On the rear end of a hollow motor rotor, this wheel carries an absolute encoder ring and forms the turning half of a dust seal that may not rub. From the rotor's end face, its 85.02 mm journal reaches 3 mm forward to a bearing's inner ring; the face has a 68 mm bore, four M3 threads 7.5 mm deep on 77 mm from 45 degrees, and a 3 mm dowel at 0 degrees on that circle, standing out 5 mm. The steel-backed ring, 98 x 106 x 7 mm, must start 1.5 mm behind the face, read at its rim across a 0.3 mm gap; a fixed cover lies 8 mm behind, with greased troughs 83 to 89 and 93 to 99 mm across and 3 mm deep, and from 99 to 138 mm across it is relieved 1.5 mm deep, which leaves the ring's rear end 1 mm of room. It turns at up to 1,450 rpm, has to come off for service, and 400 are made a year.

The reader works across 0.3 mm, so the ring must run true. I turn the wheel from C45 tube and bore its pilot while it is held on the ring's seat, which keeps the two in line. The pilot is a 2.7 mm skirt over the rotor's journal with 0.04 mm of play, and it stops 0.3 mm short of the bearing. The seat is 98.06 mm, a press fit for the ring, and steel on steel keeps that fit when warm. A 101 mm collar stops the ring at its 1.5 mm station.

Two tongues, 84 to 88 and 94 to 98 mm across and 3 mm long, run in the cover's troughs with 0.5 mm of radial play and 0.8 mm at their tips. The M3 heads are sunk 3.5 mm, clear of the cover. Two M4 threads take screws that push the wheel off. The bore is 69 mm, just outside the rotor's own. The whole is blackened.

The model, in build123d:

```python
"""Encoder wheel, built about z, which runs to the rear from the skirt's front end; the rotor's end face lies at z = 2.7.

The AT_ stations count from the motor's mounting face: AT_YOKE_END is the rotor's end face, AT_LAND the ring's front, AT_PLATE the cover's inner face.
"""

import math
from build123d import *

CLEARANCE_HOLE = {3: 3.4, 4: 4.5, 5: 5.5, 6: 6.6}
LEAD = 0.5  # lead-in of bores, pilots and holes
PILOT_PLAY = 0.04
BEARING_GRIP = 0.02  # m5; the bearings have C3 clearance for it
DOWEL_PLAY = 0.1  # a dowel (m6) is tight in one piece (H7), has this play in the other, and is shut in at both ends
DOWEL_ROOM = 1
REAR_BEARING = (85, 110, 13)
WHEEL_HUB, WHEEL_COLLAR, WHEEL_BORE, WHEEL_SKIRT, WHEEL_GAP = 90, 101, 69, 2.7, 0.8  # the skirt stops 0.3 short of the inner ring
WHEEL_PCD = 77
WHEEL_ANGLES = [45 + 90 * k for k in range(4)]
WHEEL_SIZE = 3
WHEEL_SEAT_D, WHEEL_SEAT_DEPTH, WHEEL_DOWEL_D, WHEEL_DOWEL, WHEEL_JACK_ANGLES, WHEEL_JACK_SIZE = 6, 3.5, 3, 10, [90, 270], 4
TRACK, TRACK_GRIP = (98, 106, 7), 0.06  # the encoder's ring as (bore, outside, width), on an H7/r6 seat
TONGUES = [(84, 88), (94, TRACK[0])]
TONGUE_H = 3
AT_YOKE_END = 130
AT_LAND = 131.5
AT_PLATE = 138
AT_WHEEL = AT_YOKE_END - WHEEL_SKIRT
WHEEL_FACE, WHEEL_BACK = AT_LAND - AT_WHEEL, AT_PLATE - WHEEL_GAP - AT_WHEEL
WHEEL_LENGTH = WHEEL_BACK + TONGUE_H
WHEEL_OUTSIDE = [(WHEEL_HUB, 0, LEAD), (WHEEL_HUB, WHEEL_SKIRT), (WHEEL_COLLAR, WHEEL_SKIRT, 0.3), (WHEEL_COLLAR, WHEEL_FACE),
                 (TRACK[0] + TRACK_GRIP, WHEEL_FACE), (TRACK[0] + TRACK_GRIP, WHEEL_LENGTH, LEAD)]
WHEEL_INSIDE = [(REAR_BEARING[0] + BEARING_GRIP + PILOT_PLAY, 0, 0.3), (REAR_BEARING[0] + BEARING_GRIP + PILOT_PLAY, WHEEL_SKIRT),
                (WHEEL_BORE, WHEEL_SKIRT, 0.3), (WHEEL_BORE, WHEEL_BACK, 0.3), (TONGUES[0][0], WHEEL_BACK), (TONGUES[0][0], WHEEL_LENGTH, 0.3)]
UP = (Align.CENTER, Align.CENTER, Align.MIN)
FROM_FRONT = 0
FROM_REAR = 180


def polar(radius, angle):
    return radius * math.cos(math.radians(angle)), radius * math.sin(math.radians(angle))


def corners(profile, inside=False):
    """The profile as (radius, z) points, with its chamfers cut."""
    points = [Vector(c[0] / 2, c[1]) for c in profile]
    face = Vector(1 if inside else -1, 0)
    ends = [points[0] + face, *points, points[-1] + face]
    out = []
    for before, point, after, corner in zip(ends, points, ends[2:], profile):
        out += [point + (other - point).normalized() * corner[2] for other in (before, after)] if len(corner) > 2 else [point]
    return [(p.X, p.Y) for p in out]


def half_section(profile, inside=False):
    """The area between the axis and a profile, to be revolved."""
    points = corners(profile, inside)
    with BuildSketch(Plane.XZ) as section:
        Polygon((0, points[0][1]), *points, (0, points[-1][1]), align=None)
    return section.sketch


def on_circle(pcd, angles, z, side):
    """Places on a bolt circle in the face at z, each looking into the piece."""
    return Locations(*[Location((*polar(pcd / 2, a), z), (side, 0, 0)) for a in angles])


def annulus(inside, outside, z):
    with BuildSketch(Plane.XY.offset(z)) as area:
        Circle(outside / 2)
        Circle(inside / 2, mode=Mode.SUBTRACT)
    return area.sketch


def bore(d, depth, lead=0):
    Cylinder(d / 2, depth, align=UP, mode=Mode.SUBTRACT)
    if lead:
        Cone(d / 2 + lead, d / 2, lead, align=UP, mode=Mode.SUBTRACT)


with BuildPart() as wheel:
    revolve(half_section(WHEEL_OUTSIDE), Axis.Z)
    revolve(half_section(WHEEL_INSIDE, True), Axis.Z, mode=Mode.SUBTRACT)
    extrude(annulus(TONGUES[0][1], TONGUES[1][0], WHEEL_BACK), TONGUE_H, mode=Mode.SUBTRACT)
    with on_circle(WHEEL_PCD, WHEEL_JACK_ANGLES, WHEEL_BACK, FROM_REAR):  # two screws here bear on the rotor's end face and push the wheel off
        bore(WHEEL_JACK_SIZE, WHEEL_BACK - WHEEL_SKIRT, 0.3)
    with on_circle(WHEEL_PCD, WHEEL_ANGLES, WHEEL_BACK, FROM_REAR):
        bore(WHEEL_SEAT_D, WHEEL_SEAT_DEPTH)
        bore(CLEARANCE_HOLE[WHEEL_SIZE], WHEEL_BACK - WHEEL_SKIRT)
    with on_circle(WHEEL_PCD, [0], WHEEL_SKIRT, FROM_FRONT):
        bore(WHEEL_DOWEL_D + DOWEL_PLAY, WHEEL_DOWEL / 2 + DOWEL_ROOM, 0.3)

result = wheel.part
```
